Two lamp boards light a car's underside from a robot's tail, and one part per side must hold both and carry 3.6 W of heat into the aluminium plate below. Take x outward from the robot's middle, z up from the plate, and y = 0 on the lamps' line. The upper board lies level at z = 35, from x = 26 to 106, with M3 screws at x = 52 and 80. The lower one, 44 long, slopes down outward at 45° with its middle at (150, 17.3) and M3 screws 4.5 either side of y = 0. M3 screws come up through the plate at x = 34 and 134. A camera's mount fills the room up to x = 22. Leads up to 4 mm thick cross along y at x = 55 and from 92 to 116, 9 to 15 above the plate. We need 240 a year, half for each side.

Heat and stiffness both ask for solid aluminium, so this is a 16 mm bar of 6061-T6, milled lying on its side. The whole profile is then one outline: a flat foot, a level top at 35 and a 45° face at the outer end, so both boards' seats come from the same set-up.

Two windows, 30 and 44 long and 20 high, let the leads through. Above them 10.5 mm remains, enough for threads 7 deep. The uprights beside the windows add up to about 830 mm² of metal; 3.6 W through 20 mm of it costs only 0.5 K, so the openings don't hurt the cooling.

The bar is symmetrical about y = 0, with its threads on that line or in pairs across it. Turned round, the same piece serves the other side.

CAD program (build123d, mm):

```python
"""Heat bar."""

import math
from build123d import *

SHEET = 2.5  # thickness of the plate below
TUB_Z = 23  # height of the plate's underside above the ground
TAIL_X = 180
TAIL_TOP = 72
TAIL_Z = TUB_Z
POCKET_LIP = 29
SCAN_Y = 263
TOP_LAMP_X = 66
SIDE_LAMP_UP = 31
SIDE_ANGLE = 45
PLATE_TOP = TAIL_Z + SHEET
LAMP_SINK = 11.5
TOP_BOARD_HOLES = [(-14, 0), (14, 0)]
SIDE_BOARD_HOLES = [(0, -4.5), (0, 4.5)]
BAR_X, BAR_T, BAR_TOE, BAR_FEET = 26, 16, 3, (34, 134)
BAR_WINDOWS, BAR_WINDOW_Z, BAR_WINDOW_H, BAR_WINDOW_R = [(57, 30), (102, 44)], 40, 20, 5.5  # middle and length
BAR_TAP = 7  # depth of its M3 threads


def at_plane(plane, x=0, y=0, z=0):
    return Plane(plane.location * Pos(x, y, z))


def slope_plane(side):
    """The middle of the clear pane over a lower lamp board, with x along the slope."""
    c, s = math.cos(math.radians(SIDE_ANGLE)), math.sin(math.radians(SIDE_ANGLE))
    return Plane((side * (TAIL_X - SIDE_LAMP_UP * c), SCAN_Y, POCKET_LIP + SIDE_LAMP_UP * s), x_dir=(c, 0, -side * s), z_dir=(side * s, 0, c))


def top_plane(x, y):
    return Plane((x, y, TAIL_TOP))


def bar_seats():
    """Where the top and the side lamp board lie on the heat bar."""
    home = Pos(0, -SCAN_Y, -PLATE_TOP)
    return [Plane(home * seat.offset(-LAMP_SINK).location) for seat in (top_plane(TOP_LAMP_X, SCAN_Y), slope_plane(1))]


def bar_outline():
    top, side = bar_seats()
    slope_x = lambda z: side.origin.X + (side.origin.Z - z) / math.tan(math.radians(SIDE_ANGLE))
    with BuildSketch() as outline:
        Polygon((BAR_X, 0), (slope_x(BAR_TOE), 0), (slope_x(BAR_TOE), BAR_TOE), (slope_x(top.origin.Z), top.origin.Z), (BAR_X, top.origin.Z), align=None)
        for x, length in BAR_WINDOWS:  # cable ways
            with Locations((x, BAR_WINDOW_Z - PLATE_TOP)):
                RectangleRounded(length, BAR_WINDOW_H, BAR_WINDOW_R, mode=Mode.SUBTRACT)
    return outline.sketch


def bar_holes():
    """The mouths of the heat bar's M3 threads, with z out of the metal."""
    top, side = bar_seats()
    return [at_plane(top, *spot) for spot in TOP_BOARD_HOLES] + [at_plane(side, *spot) for spot in SIDE_BOARD_HOLES] + [Plane((x, 0, 0), z_dir=(0, 0, -1)) for x in BAR_FEET]


with BuildPart() as bar:
    with BuildSketch(Plane.XZ):
        add(bar_outline())
    extrude(amount=BAR_T / 2, both=True)
    with Locations(*bar_holes()):
        Hole(1.5, BAR_TAP)

result = bar.part
```
